Behind a gantry's beam runs a cable chain that feeds the carriage. Its lower run needs a bed, and its open side a screen. Sizes are along the beam from the column's axis (right positive), and in height from the beam's top.

- Chain: 76 wide, links 34 high; its lower run's underside lies at -210. Its centre is 83 mm behind the beam's back.
- Fixed end: from -409 to -369, with two M5 threads in its underside at -398, 36 apart.
- The bend reaches +994 at the most. The upper run carries itself; at the left end of travel it reaches to -1,716.
- Six cables and hoses, 55 mm wide together, rise from below at -479.
- Four arms at -300, 100, 500 and 900 carry the part from below.
- The carriage's deck passes over it at +18. The beam's casing ends at +1,045.
- Load: 2 kg of chain and cables. Coolant mist.
- The machine works inside a fenced cell.
- 120 a year.

One folded sheet does both jobs: a floor for the lower run and a tall rear wall as the screen. It is 2 mm DC01, laser cut, bent twice and welded to the arms.

The gutter is 100 mm wide outside, which leaves 10 mm on each side of the chain. It runs from -560 to +1,000, so the bend still lies over it at the end of travel. The front wall is 36 mm high, enough to keep the links in line. The rear wall rises 222 mm to +10 and passes 8 mm under the deck. Its ends slope off, and a row of 21 slanted slots runs along its top. At 10 mm wide they keep a hand out but not a finger, and the chain runs only 10 mm behind the wall. Nor does the wall cover the whole chain: the upper run stands 8 mm above its top edge, at the right end of travel the bend's top shows over the slope, and at the left end 1,156 mm of the upper run lies beyond the gutter. So the wall is no guard; the cell's fence must keep people out while the carriage can move.

The cables come up through a 90 x 66 mm window, with 5 mm to spare at each side. Two 5.5 mm holes take the chain's screws from below, so the chain can be dropped in first.

The part in CadQuery (millimetres):

```python
"""Chain gutter. Its floor carries the X chain's lower run over the whole travel, and its tall rear wall screens what lies over that floor, except at its sloped ends and for the top 8 mm of the upper run.

x runs from the column's axis. y = 0 is the chain's centre, with the beam toward -y. z = 0 is the gutter's underside, 212 below the beam's top."""

import math
import cadquery as cq

CLEAR = {3: 3.4, 4: 4.5, 5: 5.5, 6: 6.6, 8: 9, 10: 11, 16: 17.5}  # ISO 273, medium
CORNER = 10
THICK_SHEET = 2
LINK_PITCH = 52
LINK_H = 34
CHAIN_END_L = 40
CHAIN_SCREW_AT = 29
CHAIN_SCREW_SPAN = 36
X_CHAIN_BEFORE, X_CHAIN_ARC = 11, 6  # the links before the bend, the steps in it
X_CHAIN_BEND = 203  # fixed near mid-travel and no longer than the stroke needs, so that its bend stays over the gutter
GUTTER_X, GUTTER_W, GUTTER_H, GUTTER_WINDOW = (-560, 1000), 100, 36, (90, 66)
GUTTER_WINDOW_OFF = 70  # the cables come up through the gutter's floor so far before the chain's fixed end
GUTTER_TOP, GUTTER_SLOPE = 10, (220, 150)  # the rear wall passes under the deck, and slopes off at both ends
GUTTER_SLOT, GUTTER_SLOT_PITCH, GUTTER_SLOT_COUNT, GUTTER_SLOT_LEAN, GUTTER_SLOT_IN = (34, 10), 52, 21, 25, 16
DECK_Z = 18
X_CHAIN_RISE = LINK_PITCH / math.tan(math.pi / 2 / X_CHAIN_ARC)
X_CHAIN_AT = (X_CHAIN_BEND - X_CHAIN_BEFORE * LINK_PITCH, DECK_Z - LINK_H / 2 - X_CHAIN_RISE)  # x, z
GUTTER_Z = X_CHAIN_AT[1] - LINK_H / 2 - THICK_SHEET
GUTTER_WINDOW_X = X_CHAIN_AT[0] - CHAIN_END_L - GUTTER_WINDOW_OFF

half, top = GUTTER_W / 2, GUTTER_TOP - GUTTER_Z
inner, outer = THICK_SHEET, 2 * THICK_SHEET  # bend radii

# the folded sheet
gutter = (
    cq.Workplane("YZ", origin=(GUTTER_X[0], 0, 0))
    .moveTo(-half, GUTTER_H)
    .lineTo(-half, outer)
    .tangentArcPoint((outer, -outer))
    .lineTo(half - outer, 0)
    .tangentArcPoint((outer, outer))
    .lineTo(half, top)
    .lineTo(half - THICK_SHEET, top)
    .lineTo(half - THICK_SHEET, THICK_SHEET + inner)
    .tangentArcPoint((-inner, -inner))
    .lineTo(-half + THICK_SHEET + inner, THICK_SHEET)
    .tangentArcPoint((-inner, inner))
    .lineTo(-half + THICK_SHEET, GUTTER_H)
    .close()
    .extrude(GUTTER_X[1] - GUTTER_X[0])
)

# the rear wall's sloped ends and slots
rear = cq.Workplane("XZ", origin=(0, half, 0))
for end, inward in zip(GUTTER_X, (1, -1)):
    slope = (
        rear.polyline([(end, top), (end, top - GUTTER_SLOPE[1]), (end + inward * GUTTER_SLOPE[0], top)])
        .close()
        .extrude(THICK_SHEET)
    )
    gutter = gutter.cut(slope)
slots = (
    rear.center(sum(GUTTER_X) / 2, top - GUTTER_SLOT_IN)
    .rarray(GUTTER_SLOT_PITCH, 1, GUTTER_SLOT_COUNT, 1)
    .slot2D(*GUTTER_SLOT, GUTTER_SLOT_LEAN)
    .extrude(THICK_SHEET)
)
gutter = gutter.cut(slots)

# the cables' window and the chain's screw holes in the floor
window = (
    cq.Workplane("XY")
    .center(GUTTER_WINDOW_X, 0)
    .rect(*GUTTER_WINDOW)
    .extrude(THICK_SHEET)
    .edges("|Z")
    .fillet(CORNER)
)
holes = (
    cq.Workplane("XY")
    .center(X_CHAIN_AT[0] - CHAIN_SCREW_AT, 0)
    .rarray(1, CHAIN_SCREW_SPAN, 1, 2)
    .circle(CLEAR[5] / 2)
    .extrude(THICK_SHEET)
)
gutter = gutter.cut(window).cut(holes)

result = gutter
```
